Behind the wearer's back this box houses an exoskeleton's controller; from the centre of its rear face, x to the wearer's left and y up, M4 screws hold it from behind at x ±102, y −62 and 55, a 140 × 136 mm board lies 11 mm forward on screws at x −65, 0 and 65, y ±63, and x ±65, y −24, and a lid closes it at 51 mm with screws at x ±109, y ±74. At 28 mm forward, a 22 mm stop button with a contact block 28 mm wide enters the top at x −88, flat-sided 15 mm sockets, 21 mm deep, enter the right wall at y 0 and −30 and the left at −56, a 6 mm switch the right at −56, and a 16 mm gland the left at −25. A strap holding a 2.8 kg battery is pulled round its top and bottom; 20 are needed yearly.

So many openings in three side walls would need slides in a mould, and 20 a year don't repay that. I have the box laser-sintered in PA12, with 2.5 mm walls.

It is 230 × 160 mm, 6 mm beyond the lid's screws. Beside the 140 mm board this leaves 42.5 mm inside each end wall, enough for the sockets and their wires. The stop button's contact block clears the board's edge by 4 mm.

The board stands on eight pillars with pilot holes for tapping screws. The mounting screws carry the box, so they get bosses with 5 mm holes for metal inserts, set from behind.

The long rear edges are rounded to 5 mm, so that the strap can bend round the upper one. The socket openings have flats, so a socket can't turn when its nut is tightened. A low ring, 1.5 mm high, surrounds the upper socket on the right.

The part in CadQuery (millimetres):

```python
"""Controller box."""

import math
import cadquery as cq

LEAD_IN = 0.5
SCOOP_R = 13
SOCKET_D = 15
SOCKET_FLATS = 13.4
CASE_WALL, CORNER_BOSS, TAPPING_PILOT = 2.5, 5, 2.3  # printed boxes; a lid's screws stand CORNER_BOSS + 1 in from each edge
BOX = (230, 160, 60)
BOX_LID_T = 9
EDGE_R = 5
BOX_SCREWS = [(x, y) for x in (-102, 102) for y in (-62, 55)]
MAIN_BOARD_Z = 11
MAIN_BOARD_SCREWS = [(x, y) for x in (-65, 0, 65) for y in (-63, 63)] + [(-65, -24), (65, -24)]
STOP_X, STOP_HOLE, PORT_Z = -88, 22.3, 28  # 22 mm control station hole
GLAND_D, BEZEL = 16, (2 * SCOOP_R, 32, 1.5)  # the bezel stands round the outside bus's socket
BOX_PORTS = {"CAN": (-1, 0), "right": (-1, -30), "switch": (-1, -56), "left": (1, -56), "battery": (1, -25)}  # side wall, height
BOX_SOCKETS = ("CAN", "right", "left")


def level(z):
    """The workplane at height z."""
    return cq.Workplane("XY", origin=(0, 0, z))


def socket_section(play=0):
    """The socket's barrel; with play a side, the size 2B cut-out of its panel."""
    return cq.Sketch().circle(SOCKET_D / 2 + play).rect(SOCKET_FLATS + 2 * play, 2 * SOCKET_D, mode="i")


def socket_hole(plane, wall):
    """The cut-out through a printed wall whose outer face is the plane."""
    return cq.Workplane(plane).placeSketch(socket_section(0.15)).extrude(-wall - 0.5)


def lid_screws(size):
    return [(x * (size[0] / 2 - CORNER_BOSS - 1), y * (size[1] / 2 - CORNER_BOSS - 1)) for x in (-1, 1) for y in (-1, 1)]


def case(size, height, skin):
    """An open box inside skin, with a pillar for a lid screw in each corner."""
    pillars = (
        level(CASE_WALL)
        .pushPoints([(x + math.copysign(CORNER_BOSS, x), y + math.copysign(CORNER_BOSS, y)) for x, y in lid_screws(size)])
        .rect(2 * CORNER_BOSS + 8, 2 * CORNER_BOSS + 8)
        .extrude(height)
        .edges("|Z")
        .fillet(4)
    )
    room = (
        level(CASE_WALL)
        .rect(size[0] - 2 * CASE_WALL, size[1] - 2 * CASE_WALL)
        .extrude(height)
        .cut(pillars)
        .faces("<Z")
        .edges("<Y or >Y")
        .fillet(CASE_WALL)
    )
    pilots = level(height).pushPoints(lid_screws(size)).circle(TAPPING_PILOT / 2).extrude(-12)
    return skin.cut(room).cut(pilots)


def box_skin(z0, z1):
    """A slice of the controller's outer form; its back lies on z = 0."""
    return (
        cq.Workplane("XY")
        .box(*BOX, centered=(True, True, False))
        .edges("|X")
        .fillet(EDGE_R)
        .faces("<X or >X")
        .edges()
        .chamfer(1)
        .intersect(level(z0).rect(2 * BOX[0], 2 * BOX[1]).extrude(z1 - z0))
    )


def box_port(name):
    """A plane on a side wall of the controller, looking outward."""
    side, height = BOX_PORTS[name]
    return cq.Plane(origin=(side * BOX[0] / 2, height, PORT_Z), xDir=(0, 0, -1), normal=(side, 0, 0))


STOP_PLACE = cq.Plane(origin=(STOP_X, BOX[1] / 2, PORT_Z), xDir=(1, 0, 0), normal=(0, 1, 0))
INSERT_D, INSERT_L = 5, 6
SWITCH_D = 6

height = BOX[2] - BOX_LID_T
part = case(BOX, height, box_skin(0, height))

part = part.union(level(0).pushPoints(BOX_SCREWS).circle(5.5).extrude(INSERT_L + 4))
part = part.cut(level(0).pushPoints(BOX_SCREWS).circle(INSERT_D / 2).extrude(INSERT_L + 2))

part = part.union(level(0).pushPoints(MAIN_BOARD_SCREWS).circle(3.5).extrude(MAIN_BOARD_Z))
part = part.cut(
    level(MAIN_BOARD_Z).pushPoints(MAIN_BOARD_SCREWS).circle(TAPPING_PILOT / 2).extrude(-(MAIN_BOARD_Z - 2))
)

for name, d in (("switch", SWITCH_D), ("battery", GLAND_D)):
    part = part.cut(cq.Workplane(box_port(name)).circle(d / 2 + 0.15).extrude(-CASE_WALL - 0.5))
for name in BOX_SOCKETS:
    part = part.cut(socket_hole(box_port(name), CASE_WALL))

bezel = (
    cq.Workplane(box_port("CAN"))
    .circle(BEZEL[1] / 2)
    .circle(BEZEL[0] / 2)
    .extrude(BEZEL[2])
    .faces("<X")
    .edges()
    .chamfer(LEAD_IN)
)
part = part.union(bezel)

part = part.cut(cq.Workplane(STOP_PLACE).circle(STOP_HOLE / 2).extrude(-CASE_WALL - 0.5))

result = part
```
